We need a threaded anchor that sits inside a steel post and holds a clamp block onto the post's upper end.

The post is a vertical tube, 28 mm outside with a 20 mm bore. A rubber bung closes the bore; take the bung's top face as zero. The post ends 41 mm above it. Two M6 x 16 screws come in from the rear, 9 and 28 mm above the bung. They pass the block and the post's wall, and their tips end 8.5 mm inside the bore's rear wall.

If the tracker's frame snags, its actuator can pull the block upward with 2.1 kN, shared by the two screws. The anchor is dropped in from above, and nobody can reach it afterwards. Some damp gets in. We use 4,000 a year.

Two loose nuts can't be held inside a closed tube, so one piece carries both threads and finds its own height by standing on the bung.

A round bar suits the bore. At 19 mm it drops in freely, yet its curve nearly matches the wall, so the screws draw it flat against the steel and clamp the post between bar and block. Each screw gets 8.5 mm of M6 thread. Its share of the load is 1,050 N. Nothing but the post holds the bar down, so the post's wall takes all of that: at worst 1,050 / (6 x 4), about 44 MPa on the edge of each hole, which is little for steel. The block pulls 3.75 mm further out, from the middle of one wall to the middle of the other, and the bar's thread has to keep the screw from tipping. That presses the thread's ends with 6 x 1,050 x 3.75 / (6 x 8.5²), about 54 MPa. 6061-T6 carries that easily, and it doesn't rust.

The bar is 37 mm long, which leaves 4 mm below the post's end. It also puts each thread 9 mm from its own end, so the bar can go in either way up. The threads run right across, so it may face front or back too.

That leaves only sawing, two tapped holes and tumbling.

The model, in CadQuery:

```python
"""Nut bar. Stands on the bung in the post and takes the clamp block's screws"""

import cadquery as cq

BUNG_Z = -62
NUT_BAR_D = 19
NUT_BAR_LENGTH = 37
CLAMP_SCREWS_Z = (-34, -53)
FRONT = "XZ"


holes = (
    cq.Workplane(FRONT)
    .pushPoints([(0, z - BUNG_Z) for z in CLAMP_SCREWS_Z])
    .circle(6 / 2)
    .extrude(NUT_BAR_D, both=True)
)

result = cq.Workplane("XY").circle(NUT_BAR_D / 2).extrude(NUT_BAR_LENGTH).cut(holes)
```
